- **Job:** carry two sealed PCR plates at 2,500 rpm in a benchtop centrifuge. The plates stand on their long edges, film toward the shaft, well tips about 67 mm out.
- **Plates:** 127.76 x 85.48 mm, up to 20.7 mm high plus 2.5 mm of caps, 50 g each. They go in from above.
- **Hub**, heights from the bench: a 32 mm flange supports the rotor at z = 97. A 14 mm spigot rises through it to z = 100.5, where the nut clamps. M3 threads at (±8, ±8).
- **Guide collar on each pocket:** 2.9 mm tapping screws at x = ±31 along the plates, y = 33.5 across; 2 mm pegs, 2.8 mm long, at x = ±10 and ±50, y = 71.5.
- **Room:** bowl of radius 109.5 with its floor at z = 26.5. A motor dome rises in the middle, radius 37 at its foot and 28 at z = 87. Keep about 5 mm clear.
- Wiped with 70% ethanol.
- 3,000 a year, for a machine that may cost 250 euros in all.

Two deep pockets either side of a dome would mean much milling, so at this cost I mould the rotor in PA6-GF30 and balance it afterwards.

At speed each plate presses outward with up to 0.05 x 68,500 x 0.067 = 230 N. The outer and end walls are therefore 4.5 mm thick, with seven ribs behind each outer wall. The inner wall and floor carry little and are 2.5 mm. I estimate 29 MPa in the pocket corners, still to be tested. Two webs tie the pockets together beyond the dome.

The pocket floor measures 129.6 x 23.7 mm. That leaves 1.8 mm of play lengthwise and 0.5 mm beyond the tallest plate with caps. The mouth widens to 138 x 27 mm, which drafts the core and eases loading.

The top plate is 3 mm thick, so the hub stands 0.5 mm proud and the nut never squeezes plastic. A groove 2.4 mm wide cores each outer rim and takes the collar's pegs. The corners sweep a radius of 102 mm.

The part in build123d (millimetres):

```python
"""Rotor."""

from math import radians, tan
from build123d import *

WALL, DRAFT = 2.5, 1
ROTOR_TOP, ROTOR_T, ROTOR_L, ROTOR_W, ROTOR_R = 100, 3, 160, 150, 102
POCKET_Z, POCKET_R, BACK_WALL, RIM_T = 34, (1, 5.2), 4.5, 7.5  # corner radius at floor and mouth, clear of a plate's skirt
RIM_HALF, GROOVE_W, GROOVE_H = 64, 2.4, 5
MOUTH, SEAT = (69, 41, 68), (64.8, 43.7, 67.4)  # half length, inner and outer radius; takes an ANSI/SLAS plate on edge
EAR_X = 31
EAR_Y = 33.5
PEG_Y = 71.5
HUB_D = 14
HUB_SCREWS = [(x, y) for x in (-8, 8) for y in (-8, 8)]
HIGH = (Align.CENTER, Align.CENTER, Align.MAX)


def frustum(one, other):
    """The solid between two level rectangles, each x0, x1, y0, y1, z."""
    with BuildPart() as body:
        for view, k, mode in ((Plane.XZ, 0, Mode.ADD), (Plane.YZ, 2, Mode.INTERSECT)):
            with BuildSketch(view):
                Polygon((one[k], one[4]), (one[k + 1], one[4]), (other[k + 1], other[4]), (other[k], other[4]), align=None)
            extrude(amount=250, both=True, mode=mode)
    return body.part


def block(x0, x1, y0, y1, z0, z1, taper=DRAFT):
    """A drafted block that narrows from z0 toward z1."""
    (x0, x1), less = sorted((x0, x1)), abs(z1 - z0) * tan(radians(taper))
    return frustum((x0, x1, y0, y1, z0), (x0 + less, x1 - less, y0 + less, y1 - less, z1))


def pocket(grow, back=0.0):
    """The room for a plate; grown by the walls, its outside. The back's thickness runs on round both ends."""
    thick = max(grow, back)
    with BuildPart() as body:
        for (half, inner, outer), z, corner in zip((SEAT, MOUTH), (POCKET_Z - grow, ROTOR_TOP), POCKET_R):
            with BuildSketch(Plane((0, inner - grow, z))):
                RectangleRounded(2 * (half + thick), outer - inner + grow + thick, corner + thick, align=(Align.CENTER, Align.MIN))
        loft(ruled=True)
    return body.part


def rotor_plan():
    with BuildSketch() as plan:
        Rectangle(ROTOR_L, ROTOR_W)
        Circle(ROTOR_R, mode=Mode.INTERSECT)
        fillet(plan.vertices(), 12)
    return plan.sketch


def rim_groove():
    """Cores the pocket's rim and takes the collar's pegs; the collar covers it."""
    return block(2 - RIM_HALF, RIM_HALF - 2, PEG_Y - GROOVE_W / 2, PEG_Y + GROOVE_W / 2, ROTOR_TOP, ROTOR_TOP - GROOVE_H)


under, low, root = ROTOR_TOP - ROTOR_T, POCKET_Z - WALL, MOUTH[2] + 0.5
with BuildPart() as side:
    add(pocket(WALL, BACK_WALL))
    add(block(-RIM_HALF, RIM_HALF, root, ROTOR_W / 2, under, ROTOR_TOP - RIM_T))  # channel that stiffens the mouth
    for x in range(-60, 61, 20):  # ribs that carry the outer wall
        add(frustum((x - 0.6, x + 0.6, root, SEAT[2] + BACK_WALL + 2, low), (x - 1.25, x + 1.25, root, ROTOR_W / 2 - 0.3, under)))
    add(block(58.3, 61.7, -SEAT[1], SEAT[1], under, low, 0.55))  # web that ties the pockets together
    with Locations([(x, EAR_Y, under) for x in (-EAR_X, EAR_X)]):
        Cone(3, 3.1, 6, align=HIGH)
with BuildPart() as rotor:
    extrude(Pos(0, 0, under) * rotor_plan(), ROTOR_T)
    with PolarLocations(0, 2):
        add(side.part)
        add(pocket(0), mode=Mode.SUBTRACT)
        with Locations([(x, EAR_Y, ROTOR_TOP) for x in (-EAR_X, EAR_X)]):
            Hole(1.15, 10)
        add(rim_groove(), mode=Mode.SUBTRACT)
    with Locations((0, 0, ROTOR_TOP)):
        Hole(HUB_D / 2 + 0.05, ROTOR_T)
        with Locations(HUB_SCREWS):
            CounterSinkHole(1.7, 3.36, ROTOR_T, 90)

result = rotor.part
```
